A four-wheel machine's rear axle hangs from two upright frame rails and rocks about a lengthwise axis. This part runs under one rail.

- The rail is 38 mm thick, centred 466 mm from the machine's centreline. Its lower edge is 205 mm above the axle's centre, and level from 352 mm ahead of the axle to beyond the cross-beam.
- A cross-beam's front face stands 776 mm behind the axle.
- Two bridges, welded under this part and its twin on the other rail, carry the axle's bearings on their undersides, 255 mm ahead of and behind the axle. Each is 150 mm long and ends 521 mm from the centreline.
- The axle load is 120 kN, shared by four bridge ends.
- The part also stops the axle's rocking at 7 to 8° each way. The axle's flat pad lies 115 mm above its centre and reaches 561 mm from the centreline.
- Wet, stony ground. 60 a year.

This is a plain strip of 19 mm S355, cut from plate and welded under the rail. It is 160 mm wide, so it stands 61 mm out on each side of the rail and 25 mm past the bridge's end, which leaves a land for the bridge's fillet weld.

The underside near the outer edge is the rocking stop, 186 mm above the axle's centre. The pad's end, 561 mm out and 115 mm up, meets it 4 mm inside the edge after 7.4° of rocking.

The strip is 1,096 mm long. It starts 350 mm ahead of the axle, just where the rail's edge becomes level, and ends 30 mm short of the cross-beam so that the torch can reach both welds. Each bridge end brings about 30 kN. The impact on the outer edge at the rocking stop is still to be tested.

CAD program (build123d, mm):

```python
"""Bottom flange. x = 0 is the rail's middle, z = 0 the strip's mid-thickness; y runs backward, with the rear axle at y = 4210."""

from collections import namedtuple
from functools import cache
from build123d import *

T19 = 19.05
Section = namedtuple("Section", "w h wall r")
FLANGE_W = 160
REAR_BEAM = Section(228.6, 279.4, 9.525, 19)
REAR_JACK_Y = 5100
S355 = "structural steel S355"
GREY = "#3b3f49 paint"
CUT = Mode.SUBTRACT
PIECES, MAKERS = {}, {}


def piece(name, entry):
    def listed(maker):
        PIECES[name], MAKERS[name] = entry, cache(maker)
        return MAKERS[name]

    return listed


def made(name, finish, material=S355, **more):
    return piece(name, {"folder": name.lower().replace(" ", "_"), "material": material, "finish": finish, **more})


def oblong(x0, x1, y0, y1, r=0):
    return [(x0, y0, r), (x1, y0, r), (x1, y1, r), (x0, y1, r)]


def figure(outline):
    """A sketch from a diameter, or from corners (x, y) and rounded corners (x, y, radius)."""
    with BuildSketch(mode=Mode.PRIVATE) as sketch:
        if isinstance(outline, list):
            Polygon(*[p[:2] for p in outline], align=None)
            for x, y, r in (p for p in outline if len(p) > 2 and p[2]):
                fillet(sketch.vertices().sort_by_distance((x, y, 0))[0], r)
        elif isinstance(outline, Sketch):
            add(outline)
        else:
            Circle(outline / 2)
    return sketch.sketch


def plate(t, outline, holes=(), windows=(), slots=()):
    """A flat piece about z = 0, with holes (x, y, d), windows (outlines) and slots (x, y, length, width, angle)."""
    with BuildPart() as part:
        with BuildSketch():
            add(figure(outline))
            for window in windows:
                add(figure(window), mode=CUT)
            for d in {h[2] for h in holes}:
                with Locations(*[h[:2] for h in holes if h[2] == d]):
                    Circle(d / 2, mode=CUT)
            for size in {s[2:] for s in slots}:
                with Locations(*[s[:2] for s in slots if s[2:] == size]):
                    SlotOverall(*size, mode=CUT)
        extrude(amount=t / 2, both=True)
    return part.part


TAIL_FLANGE_Y = (3860, REAR_JACK_Y - REAR_BEAM.w / 2 - 30)


@made("Bottom flange", GREY)
def make_bottom_flange():  # also the rear axle's rocking stop
    return plate(T19, oblong(-FLANGE_W / 2, FLANGE_W / 2, *TAIL_FLANGE_Y))


result = make_bottom_flange()
```
